This is one half of a sealed float that keeps a pool cleaner upright. Sizes count from the float's middle plane.

- Outline at the middle: a rounded pear shape, 75 mm long and 36.3 mm high, slipped into a cradle with 0.2 mm of room.
- Above and below, the cradle has catches 3 mm thick and 36 mm long, centred on the middle plane, which reach 0.6 mm inside the outline. They must snap in and hold the float.
- The other half's rim stands 1.55 mm beyond the middle plane. Behind it is a rebate 1.2 mm deep, inside an outer skin 1.1 mm thick. The joint must be air-tight for good.
- At least 0.15 N of net lift from this half.
- 3 m of water, 0.3 bar from outside; chlorine and sun.
- Yearly need: 50,000.

A leak would turn the float into ballast, so the joint comes first. I mould the half in ASA, which stands sun and welds well, and weld it to its partner.

A thin lip reaches across the middle plane into the partner's rebate. On its tip stands a sharp ridge, 0.3 mm high, that melts in the weld. The lip lies 1.2 mm inside the outline, so it also forms the floor of a groove between the two rims. That groove is 3.6 mm wide as moulded and 3.3 mm once welded, which leaves the 3 mm catches 0.3 mm of play.

The dome's wall is 2.5 mm at the sides and about 2 mm at the crown. Taken as a flat wall 35 mm high, the crown sees 0.03 × 35² / (2 × 2²) = 4.6 MPa at 3 m. The half displaces about 30 cm³ and weighs about 10 g, which leaves nearly 0.2 N of lift.

The model, in CadQuery:

```python
"""Right float half. Its lip is welded air-tight into the other half's rebate, and floors the groove for the cradle's catches. The float is tried for leaks before it is fitted."""

import cadquery as cq

PLAY = 0.2
FLOAT_OUTLINE = [(73, 176), (69, 185), (58, 189.5), (40, 189.5), (20, 184), (5, 175), (-2, 166), (3, 159.5), (22, 155), (45, 154), (60, 158), (70, 167)]
FLOAT_CENTRE = (43, 169)
LEDGE_X, LEDGE = 1.5, 1  # half the thickness of the cradle's catches, and the nominal skin outside the other half's rebate
FLOAT_WALL, FLOAT_REBATE = 2.5, 1.2
FLOAT_RIM_X, WELD_RIDGE = LEDGE_X + 0.05, 0.3  # the halves close up as the weld melts the ridge
CATCH_PLAY = 0.3  # of the catches in the float's groove, once it is welded
RIGHT_RIM_X = 2 * LEDGE_X + WELD_RIDGE + CATCH_PLAY - FLOAT_RIM_X
FLOAT_DOME = [(0.98, 7.9), (0.84, 15.3), (0.69, 17.8), (0.48, 19), (0.3, 19.2)]  # share of the outline, x


def oval(points, by, x):
    """A smooth closed wire through the points, moved outward, at x."""
    points, steps = [cq.Vector(*p) for p in points], [0]
    for a, b in zip(points, points[1:] + points[:1]):
        steps.append(steps[-1] + (b - a).Length)
    curve = cq.Edge.makeSpline(points, periodic=True, parameters=steps)
    moved = [p + curve.tangentAt(t, mode="parameter").cross(cq.Vector(0, 0, 1)) * by for p, t in zip(points, steps)]
    return (
        cq.Workplane("YZ", origin=(x, 0, 0))
        .spline([(p.x, p.y) for p in moved], periodic=True, parameters=steps, makeWire=True)
        .val()
    )


def loft(sections, ruled=False):
    return cq.Workplane(obj=cq.Solid.makeLoft(sections, ruled))


def float_sections(inset):
    """The sections of a float half, inset from its skin."""
    sections = [oval(FLOAT_OUTLINE, -inset, FLOAT_RIM_X)]
    for share, x in FLOAT_DOME:
        points = [tuple(c + (p - c) * share for p, c in zip(point, FLOAT_CENTRE)) for point in FLOAT_OUTLINE]
        rise = x / FLOAT_DOME[-1][1]
        sections.append(oval(points, -inset * share, PLAY + x - 0.8 * inset * rise**2))
    return sections


def float_shell():
    return loft(float_sections(0)).cut(loft(float_sections(FLOAT_WALL)))


tip = -FLOAT_RIM_X - FLOAT_REBATE
lip = [(RIGHT_RIM_X, LEDGE + PLAY, FLOAT_WALL - 0.2), (tip + WELD_RIDGE, LEDGE + PLAY + 0.06, FLOAT_WALL - 0.28), (tip, 1.6, 1.9)]  # x, and the insets of its two sides
dome = float_shell().intersect(
    cq.Workplane("YZ", origin=(RIGHT_RIM_X, *FLOAT_CENTRE)).rect(120, 80).extrude(30)
)
half = (
    loft([oval(FLOAT_OUTLINE, -outer, x) for x, outer, _ in lip], ruled=True)
    .cut(loft([oval(FLOAT_OUTLINE, -inner, x) for x, _, inner in lip], ruled=True))
    .union(dome)
)

result = half
```
